- What it is: the front half of the ball in a toy robot's right shoulder. It carries the arm's pivot.
- Measure from the ball's centre: inboard or outboard along the swing axis, and forward or back from the seam between the halves.
- Torso wall: an 8.2 mm bore on the swing axis, inner land 11.3 mm inboard, outside near 7.2 mm inboard, with an 8 x 1 O-ring in its inner end, which is widened to 9.6 mm for a depth of 1.3 mm. Endless rotation, no pulling out.
- Rear half: a flat land 4.48 mm behind the seam, through which a 2 x 8 screw comes forward on the centre, its tip reaching 2.3 mm ahead of the seam.
- Arm link: 7.4 mm thick, centred on the seam, 8.8 mm wide, bore 4.8 mm. It turns about the fore-and-aft line through 80 degrees and needs a bearing face at the front. A 5 x 1 O-ring round the pivot, squeezed to 0.78 mm between the link and the rear half's land, presses it forward and holds the arm by friction.
- Load: 2.5 N at the hand, 52 mm out.
- Quantity: 100,000 a year.

The arm turns on this half, so the pivot is part of it: 4.5 mm across, running from the front wall past the seam to the rear half's land. The screw pulls the two together there, with 6.8 mm of its length in the pivot.

A boss that thick would leave a sink mark on the front of the ball, which everyone sees. I run the 1.6 mm pilot on to the inside of the wall, so the boss is a tube along its whole length. Four 1 mm ribs round it end 3.7 mm ahead of the seam and bear on the link without adding a thick lump.

The half peg is 8 mm across with a 12 mm flange inside the torso. With the arm straight out, the hand's load acts 59 mm from the torso's wall and bends the peg with 148 N mm. Counted as two separate half rounds with 24 mm³ together, the peg sees about 6 MPa, which ABS carries easily.

The ball's radius is 12.8 mm and its wall 1.7 mm. It is injection moulded and draws straight off the seam.

CAD program (FreeCAD, mm):

```python
"""Right shoulder front."""

import math
import FreeCAD as App
import Part
from FreeCAD import Vector

LIMB_WALL = 1.7
RIB = 1.0
DRAFT = 0.75  # the pivot
PLAY = 0.2  # between the link and the front face of its slot
PILOT_D = 1.6
SHOULDER_R = 12.8
SHOULDER_BASE = -6.3
SHOULDER_BASE_R = 11.6
PEG_D, PEG_FACE, PEG_FLANGE, PEG_END, PEG_FLANGE_D = 8, -6.95, -11.5, -13.8, 12
RING_GLAND = 0.78
LINK_T = 7.4
LINK_W = 8.8
PIVOT_D = 4.5
SLOT_TOP = 2.5
PIVOT_SEAT = -LINK_T / 2 - RING_GLAND

ORIGIN = Vector(0, 0, 0)
X_AXIS, Y_AXIS, Z_AXIS = Vector(1, 0, 0), Vector(0, 1, 0), Vector(0, 0, 1)


def slope(degrees):
    return math.tan(math.radians(degrees))


def outline(points, z, grow=0.0):
    """A closed wire at height z through counterclockwise corners (x, y), grown outward."""
    corners = [Vector(x, y, z) for x, y in points]
    grown = []
    for i, p in enumerate(corners):
        a = (p - corners[i - 1]).normalize()
        b = (corners[(i + 1) % len(corners)] - p).normalize()
        grown.append(p + Vector(a.y + b.y, -a.x - b.x, 0) * (grow / (1 + a.dot(b))))
    return Part.makePolygon(grown + grown[:1])


def prism(points, start, end, draft=DRAFT, grow=0.0):
    """An outline drawn from start to end along Z, widening by the draft."""
    widened = grow + abs(end - start) * slope(draft)
    return Part.makeLoft([outline(points, start, grow), outline(points, end, widened)], True, True)


def pin(d, start, end, draft=DRAFT):
    """A round boss or hole up the Z axis, d across at its start, widening by the draft."""
    length = end - start
    return Part.makeCone(d / 2, d / 2 + length * slope(draft), length, Vector(0, 0, start))


def shoulder_ball(inset=0.0):
    r, base = SHOULDER_R - inset, SHOULDER_BASE + inset
    end = Vector(base - 0.5, SHOULDER_BASE_R - inset, 0)
    drop = r - end.y
    waist_r = (end.x ** 2 + drop ** 2) / (2 * drop)
    half = math.atan2(drop, -end.x)
    middle = Vector(-waist_r * math.sin(half), r - waist_r + waist_r * math.cos(half), 0)

    dome = Part.makeCircle(r, ORIGIN, Z_AXIS, 0, 90)
    waist_line = Part.Arc(Vector(0, r, 0), middle, end).toShape()
    foot = Vector(end.x, 0, 0)
    profile = Part.Wire([
        dome,
        waist_line,
        Part.LineSegment(end, foot).toShape(),
        Part.LineSegment(foot, Vector(r, 0, 0)).toShape(),
    ])
    ball = Part.Face(profile).revolve(ORIGIN, X_AXIS, 180)

    beyond = Part.makeBox(10, 40, 40, Vector(-10, -20, -20))
    beyond.rotate(ORIGIN, Y_AXIS, 1)
    beyond.translate(Vector(base, 0, 0))
    return ball.cut(beyond)


def shoulder_skin():
    r, flange, root = PEG_D / 2, PEG_FLANGE_D / 2, SHOULDER_BASE + 0.5
    # the peg in the torso's wall, with thrust collar and flange
    points = [
        (PEG_END - 0.15, 0), (root, 0), (root, r + 1.5), (PEG_FACE, r + 1.5),
        (PEG_FACE, r), (PEG_FLANGE, r), (PEG_FLANGE - 0.1, flange), (PEG_END + 0.1, flange),
    ]
    peg = Part.Face(outline(points, 0)).revolve(ORIGIN, X_AXIS, 180)
    return shoulder_ball().fuse(peg).removeSplitter()


def shoulder_supports():
    """The pivot, and four ribs that bear on the link."""
    r = LINK_W / 2 - 0.7
    top = SHOULDER_R - LIMB_WALL / 2  # within the wall
    supports = [pin(PIVOT_D, PIVOT_SEAT, top)]
    for angle in (45, -45):
        rib = prism([(-r, -RIB / 2), (r, -RIB / 2), (r, RIB / 2), (-r, RIB / 2)], LINK_T / 2, top, 0.5)
        rib.rotate(ORIGIN, Z_AXIS, angle)
        supports.append(rib)
    return supports


def shoulder_holes():
    """The slot for the link, whose lower end is its stop, and the screw's pilot."""
    points = [
        (-LINK_W / 2, -15), (15, -15), (15, 15), (SLOT_TOP, 15),
        (SLOT_TOP, 7), (7, 0), (0, -7), (-LINK_W / 2, -7),
    ]
    slot = prism(points, -0.5, LINK_T / 2 + PLAY, -1, 0.01)
    pilot = pin(PILOT_D, PIVOT_SEAT, SHOULDER_R - LIMB_WALL, -0.6)
    return [slot, pilot]


def make_left_shoulder_front():
    ball = shoulder_skin().cut(shoulder_ball(LIMB_WALL))
    ball = ball.multiFuse(shoulder_supports())
    for hole in shoulder_holes():
        ball = ball.cut(hole)
    return ball


left = make_left_shoulder_front()

result = left.mirror(ORIGIN, X_AXIS)
Part.show(result)
```
